An open gear pair sits just behind an airship's propeller, where cords, loose film and fingers can reach it. Please close it in.

Zero is on the front face of the 1 mm base plate, at the large wheel's centre; z points to the propeller. The wheel is 52.2 mm across its teeth, from z = 5 to 10. Its 14 mm hub runs on through to z = 17. The pinion's centre is at x = −30.6; it is 11.4 mm across and ends at z = 10.5. Two screw heads, 5.7 mm wide, stand beside it at y = ±9.5. The plate has 3.4 mm holes at (−24, ±21), open from behind. The propeller's blades sweep down to z = 18. The cover goes on from the front, over the hub. It carries no load beyond a knock. Sixty a year.

It is a thin shell with no load, needed in small numbers, so I sinter it in PA12. The wall is 1.2 mm all over.

The outline follows what is inside. A 29 mm radius round the wheel leaves 1.7 mm beyond the teeth. A 15 mm radius round the pinion clears the screw heads by 1.4 mm. Straight tangents join them to two small bosses.

The cover is 12.7 mm high. Its roof starts at 11.5 mm, 1 mm above the pinion, and its top stays 5 mm behind the blades. The front edge is rounded by 1.2 mm, the same as the wall, so the corner keeps its thickness.

A 16 mm hole lets the hub through with 1 mm all round, and lets the cover slide on after the gears are in.

The bosses have 2.3 mm holes, 10.7 mm deep, for 2.9 mm tapping screws from behind, so no screw head faces the propeller.

The part in CadQuery (millimetres):

```python
"""Gear cover."""

import math
import cadquery as cq

MODULE = 0.6
PINION_TEETH = 17
WHEEL_TEETH = 85
CENTRES = MODULE * (PINION_TEETH + WHEEL_TEETH) / 2
MOTOR_PAD_R = 15
CASE_R = 29
CASE_H = 12.7
CASE_WALL = 1.2
CASE_BOSS_R = 4.5
CASE_SCREW_AT = (-24, 21)
CASE_HUB_HOLE = 16
TAPPING_PILOT = 2.3  # for screws of 2.9 in PA12


def round_outline(*circles):
    """The outline round circles (x, y, radius) that are listed anticlockwise."""
    tangents = []
    for (x0, y0, r0), (x1, y1, r1) in zip(circles, circles[1:] + circles[:1]):
        normal = math.atan2(y1 - y0, x1 - x0) - math.acos((r0 - r1) / math.hypot(x1 - x0, y1 - y0))
        nx, ny = math.cos(normal), math.sin(normal)
        tangents.append(((x0 + r0 * nx, y0 + r0 * ny), (x1 + r1 * nx, y1 + r1 * ny)))
    outline = cq.Workplane("XY").moveTo(*tangents[0][0])
    for (_, b), (c, _) in zip(tangents, tangents[1:] + tangents[:1]):
        outline = outline.lineTo(*b).tangentArcPoint(c, relative=False)
    return outline.close()


CASE_SCREWS = [(CASE_SCREW_AT[0], side * CASE_SCREW_AT[1]) for side in (1, -1)]


def case_outline(less=0):
    return round_outline((0, 0, CASE_R - less), (*CASE_SCREWS[0], CASE_BOSS_R - less), (-CENTRES, 0, MOTOR_PAD_R - less), (*CASE_SCREWS[1], CASE_BOSS_R - less))


bosses = cq.Workplane("XY").pushPoints(CASE_SCREWS).circle(CASE_BOSS_R - 0.5).extrude(CASE_H - CASE_WALL)
cavity = case_outline(CASE_WALL).extrude(CASE_H - CASE_WALL).cut(bosses)

cover = (
    case_outline()
    .extrude(CASE_H)
    .faces(">Z")
    .edges()
    .fillet(CASE_WALL)
    .cut(cavity)
    .faces(">Z")
    .workplane(origin=(0, 0, 0))
    .hole(CASE_HUB_HOLE)
)
pilots = cq.Workplane("XY").pushPoints(CASE_SCREWS).circle(TAPPING_PILOT / 2).extrude(CASE_H - 2)

result = cover.cut(pilots)
```
